Each of two magnets in a 400 V transfer switch has a winding round a brass tube, in which its plunger slides. This part carries and insulates the winding. Heights are from the yoke's foot.

- Winding: 720 turns of 0.9 mm copper wire, 0.99 mm over the enamel; covered with 0.5 mm of glass cloth, then varnished.
- Tube: 33 mm outside, earthed.
- Earthed steel: a floor at 6 mm, a plate at 96 mm, and legs 60 mm apart.
- Leads: up through an 8 mm hole in the plate, centred 11 mm left of the axis. It is 22.5 mm in front of the axis on one magnet and 22.5 mm behind on the other; one design must serve both.
- Insulation: 6 kV impulse, so at least 5.5 mm of air from winding to floor and plate.
- Air up to 70 °C, plus heat from the current pulses.
- 6,000 a year.

The wire decides the winding space. A barrel of 36 mm and flanges of 57 mm leave 10.5 x 73 mm. That takes 73 turns a layer, and ten layers build up 9.9 mm.

The barrel runs the full 90 mm from floor to plate, so it locates the winding without other parts. The winding ends 10 mm above the floor and 7 mm below the plate, more than the 5.5 mm needed.

The upper flange has two notches 8 mm wide, one for each position of the lead hole, so one mould serves both magnets.

Glass-filled PBT is stiff under the wire's pull, insulates well and stands the coil's heat. The mould parts along the axis, and a core leaves by each end. The bore therefore fits the tube in the middle, at 33.1 mm, and opens to 34 mm at the ends. The flanges thin from 2 to 1.4 mm away from the parting. A 0.8 mm flat on each keeps the gate's stub off the glass cloth.

The part in CadQuery (millimetres):

```python
"""Coil bobbin."""

import math

import cadquery as cq

DRAFT = 0.6  # degrees, on all mouldings
PLAY = 0.2
YOKE_H = 106
YOKE_T = 6
YOKE_TOP_T = 10
TUBE_DIA = 33
COIL_DIA = (36, 57)
COIL_Z = (16, 89)
WRAP_T, WRAP_LAP = 0.5, 6.5  # the wrap passes each end of the winding, for creepage to the yoke
BOBBIN_FLAT = 0.8  # on both flanges: it keeps the gate's stub off the wrap
LEAD_HOLE, LEAD_HOLE_DIA = (-11, 22.5), 8  # in the yoke plate, over a notch in the bobbin
SLOPE = math.tan(math.radians(DRAFT))


def spool(coil_dia, coil_z, flange_dia, bore, ends):
    """A bobbin that is parted along its axis: its flanges thin out from there, and its bore widens to both ends."""
    middle, out = sum(ends) / 2, flange_dia / 2 + WRAP_T
    height = ends[1] - ends[0]
    base = cq.Workplane("XY", origin=(0, 0, ends[0]))

    flanges = cq.Workplane("YZ")
    for z in (coil_z[0] - 1, coil_z[1] + 1):
        flanges = (
            flanges.polyline([(0, z - 1), (out, z - 0.7), (out, z + 0.7), (0, z + 1), (-out, z + 0.7), (-out, z - 0.7)])
            .close()
        )
    flanges = flanges.extrude(out, both=True).intersect(base.circle(flange_dia / 2).extrude(height))

    end_radius = bore / 2 + height / 2 * SLOPE
    hollow = (
        cq.Workplane("XZ")
        .polyline([(0, ends[0]), (end_radius, ends[0]), (bore / 2, middle), (end_radius, ends[1]), (0, ends[1])])
        .close()
        .revolve(360, (0, 0), (0, 1))
    )
    return base.circle(coil_dia[0] / 2).extrude(height).union(flanges).cut(hollow)


flange_dia = COIL_DIA[1]
rim = flange_dia / 2
bobbin = spool(COIL_DIA, COIL_Z, flange_dia, TUBE_DIA + PLAY / 2, (YOKE_T, YOKE_H - YOKE_TOP_T))

# notches for the leads, narrowing inwards
notch_end = LEAD_HOLE[1] - 3.5
notch_half = LEAD_HOLE_DIA / 2
notch_end_half = notch_half - (rim - notch_end) * SLOPE
notch = (
    cq.Workplane("XY", origin=(LEAD_HOLE[0], 0, COIL_Z[1] - 4))
    .polyline([(-notch_half, rim), (notch_half, rim), (notch_end_half, notch_end), (-notch_end_half, notch_end)])
    .close()
    .extrude(8)
)
bobbin = bobbin.cut(notch).cut(notch.mirror("XZ"))

# flat on both flanges, with draft to each side of the parting plane
flat = -rim + BOBBIN_FLAT
flat_end = flat + rim * SLOPE
flat_cut = (
    cq.Workplane("XY", origin=(0, 0, COIL_Z[0] - WRAP_LAP))
    .polyline([(flat, 0), (flat_end, rim), (-rim - 1, rim), (-rim - 1, -rim), (flat_end, -rim)])
    .close()
    .extrude(COIL_Z[1] - COIL_Z[0] + 2 * WRAP_LAP)
)
result = bobbin.cut(flat_cut)
```
